Three steel shelves of a robot's trolley have rims 50 mm deep along their straight sides, but their curved fronts are bare 1.5 mm sheet. Each needs its rim continued round the nose: 360 pieces a year. Forward from the shelf's rear edge, the front posts' faces are at 510 mm and the nose's tip at 608 mm. The outline is 500 mm wide, with a front of 640 mm radius and corners of 40 mm radius. Chairs and knees knock against it, and guests' hands run along it.

A press brake folds only straight lines, so the curved rim is a strip of its own, laser cut from 1.5 mm DC01 like the shelf. It is about 0.6 m long. Rolls give it the wide 640 mm curve and the two 40 mm corners.

It is 48.5 mm high. Standing under the shelf's 1.5 mm sheet, it ends level with the 50 mm side rims, and its outer face is flush with the sheet's edge, so hands find no step. Left square, as the laser cuts it, its lower edge could cut fingers that curl under the rim. Both corners of that edge are therefore rounded to a 0.5 mm radius while the strip is still flat.

Short straight ends run back to the front posts. They reach 0.35 mm past the posts' front faces, onto the rounds of the corners, which closes the joint for welding. Welded to shelf and posts, the band also stiffens the shelf's free front edge against knocks.

CAD program (CadQuery, mm):

```python
"""Nose band. Rolled strip that closes a shelf's rim round the nose."""

import math
import cadquery as cq

WIDTH = 500
NOSE_X, NOSE_R, CORNER_R, NOSE_FLAT = -608, 640, 40, 2
NOSE_SWEEP = math.asin((WIDTH / 2 - CORNER_R) / math.hypot(NOSE_R - CORNER_R, NOSE_FLAT)) - math.atan2(NOSE_FLAT, NOSE_R - CORNER_R)
SHELF_T = 1.5
SHELF_RIM = 50
TROLLEY_L = 510
BAND_END = 0.35 - TROLLEY_L  # on the round of the front posts' corners
BAND_EDGE_R = 0.5  # on the lower edge, where fingers curl under the rim


def plan(rear, inset=0):
    """The robot's outline from above, drawn in by inset; it ends square at x = rear."""
    half = WIDTH / 2 - inset
    sin, cos = math.sin(NOSE_SWEEP), math.cos(NOSE_SWEEP)
    nose_x = NOSE_X + NOSE_R - (NOSE_R - inset) * cos
    nose_y = (NOSE_R - inset) * sin
    flat_x = nose_x + NOSE_FLAT * sin
    flat_y = nose_y + NOSE_FLAT * cos
    corner_x = flat_x + (CORNER_R - inset) * cos
    return (
        cq.Workplane("XY", origin=(0, 0, -SHELF_RIM))
        .moveTo(rear, -half)
        .lineTo(corner_x, -half)
        .tangentArcPoint((flat_x, -flat_y), relative=False)
        .lineTo(nose_x, -nose_y)
        .threePointArc((NOSE_X + inset, 0), (nose_x, nose_y))
        .lineTo(flat_x, flat_y)
        .tangentArcPoint((corner_x, half), relative=False)
        .lineTo(rear, half)
        .close()
    )


band = (
    plan(BAND_END)
    .extrude(SHELF_RIM - SHELF_T)
    .cut(plan(0, SHELF_T).extrude(SHELF_RIM - SHELF_T))
)
band = band.faces("<Z").edges("not >X").fillet(BAND_EDGE_R)  # not across the two ends, which are welded to the posts

result = band
```
